To keep a toy robot's right foot level while the leg swings 8.9° back and 8° ahead, a link inside the leg joins a pin in the foot to a rod at the hip, 116 mm above. Both are 4 mm steel. At the foot, a gear housing stands inboard and the pin's head 8.8 mm outboard of it. Measured from that housing's face, the rod at the top ends 4.2 mm outboard, and a cover plate lies at 4.5 mm. The hip shaft and the ankle pin run 13 mm ahead of the link's pins. Under the foot's pin a wheel turns, its tyre 4.2 mm from the pin's centre, and behind the link a screw boss in the leg comes within 2.1 mm of the line through the pins. A 70 N press on the toe puts up to 350 N of compression into the link. 100,000 are needed a year, and the joints run dry.

At 350 N over 116 mm, buckling decides, so stiffness matters more than strength. Glass-filled nylon has a modulus near 6,000 MPa and can be moulded with its bearings in.

A T section is stiff both ways and still opens straight in a mould. The flange is 2.2 mm thick and about 8 mm wide, and a 2 mm web stands 5 mm forward from it. Its second moment is about 110 mm⁴ either way, so it buckles at π² x 6,000 x 110 / 116² = 480 N.

The lower eye is 8 mm wide in its 8.8 mm space, and the upper one 9.1 mm, set further inboard to stay behind the cover plate. The flange slants to join them. Both eyes are 7.4 mm across with 4.1 mm bores, and the load on the lower one is 350 / (4 x 8) = 11 MPa.

CAD program (FreeCAD, mm):

```python
"""Right levelling link. The origin is on the foot pin's axis, at the lower eye's inboard face, 0.5 mm outboard of the gear housing's face.
In the result outboard is -x, ahead is -y and up is +z."""

import math
import FreeCAD as App
import Part
from FreeCAD import Vector

HIP_Z = 150
ANKLE_Z = 34
DRAFT, PIN_DRAFT = 1.2, 0.6
ON_STEEL = 0.1  # on the diameter: gears, links and legs on their steel pins
LEVEL_ROD = (4, 95.4)
LINK_X, LINK_T, LINK_EYE_D, LINK_FLANGE, LINK_WEB = (38.5, 44, 47.6, 52), 2, 7.4, (-0.4, 1.8), -5.5
LINK_PIN = (4, 18)
X = Vector(1, 0, 0)


def tan(degrees):
    return math.tan(math.radians(degrees))


def spot(axis, at, along):
    """The point with these two coordinates across an axis, and one along it."""
    return Vector(*at[:"xyz".index(axis)], along, *at["xyz".index(axis):])


def polyhedron(polygons):
    return Part.makeSolid(Part.makeShell([Part.Face(Part.makePolygon(p + p[:1])) for p in polygons]))


def grown(outline, by):
    """The outline with every edge moved out."""
    turn = math.copysign(1, sum(a[0] * b[1] - a[1] * b[0] for a, b in zip(outline, outline[1:] + outline[:1])))
    normals = [((b[1] - a[1]) * turn / math.dist(a, b), (a[0] - b[0]) * turn / math.dist(a, b)) for a, b in zip(outline, outline[1:] + outline[:1])]
    return [tuple(p[k] + by * (m[k] + n[k]) / (1 + m[0] * n[0] + m[1] * n[1]) for k in (0, 1)) for p, m, n in zip(outline, normals[-1:] + normals, normals)]


def prism(outline, axis, *levels, draft=0):
    """The outline carried along an axis. It has its size at the first level, and narrows by the draft toward the others."""
    rings = [[spot(axis, p, v) for p in grown(outline, -abs(v - levels[0]) * tan(draft))] for v in sorted(levels)]
    return polyhedron([rings[0], rings[-1], *([a[k - 1], a[k], b[k], b[k - 1]] for a, b in zip(rings, rings[1:]) for k in range(len(a)))])


def box(u0, u1, v0, v1):
    return [(u0, v0), (u1, v0), (u1, v1), (u0, v1)]


def turned(at, *steps):
    """A body of revolution about a line along x through at; each step is (distance along, diameter)."""
    profile = [(steps[0][0], 0), *((s, d / 2) for s, d in steps), (steps[-1][0], 0)]
    points = [at + Vector(s, 0, r) for s, r in profile]
    return Part.Face(Part.makePolygon(points + points[:1])).revolve(at, X, 360)


def pin(at, way, d, length, draft=PIN_DRAFT):
    """A round boss that has its diameter at its start, and narrows by the draft."""
    return Part.makeCone(d / 2, d / 2 - length * tan(draft), length, at, way)


def make_left_levelling_link():
    """A T section in glass-filled nylon: it buckles at 480 N, which is 96 N on the toe."""
    top_in, _, top_out, low_out = (x - LINK_X[1] for x in LINK_X)
    length, r = HIP_Z - ANKLE_Z, LINK_EYE_D / 2
    flange = prism(box(*LINK_FLANGE, 0, length), "x", 0, top_in, low_out, draft=0.55)
    flange = flange.common(prism([(0, 0), (low_out, 0), (top_out, length), (top_in, length), (0, 12)], "y", -3, 3))
    web = prism([(1, 0), (1, length), (1 - r, length), (LINK_WEB, length - 25), (LINK_WEB, 25), (1 - r, 0)], "x", 0, LINK_T, draft=DRAFT)
    eyes = [pin(Vector(0, 0, z), X * math.copysign(1, x), 2 * r, abs(x)) for x, z in ((low_out, 0), (top_in, length), (top_out, length))]
    link = flange.multiFuse([web, *eyes]).removeSplitter()

    # cored holes with a lead-in at each mouth
    d = LINK_PIN[0] + ON_STEEL
    link = link.cut(turned(Vector(0, 0, 0), (-0.1, d + 0.7), (0.3, d), (low_out - 0.3, d), (low_out + 0.1, d + 0.7)))
    d = LEVEL_ROD[0] + ON_STEEL
    link = link.cut(turned(Vector(top_in, 0, length), (-0.1, d + 0.7), (0.3, d), (top_out - top_in + 1, d)))
    return link.removeSplitter()


piece = make_left_levelling_link()

result = piece.mirror(Vector(0, 0, 0), X)
Part.show(result)
```
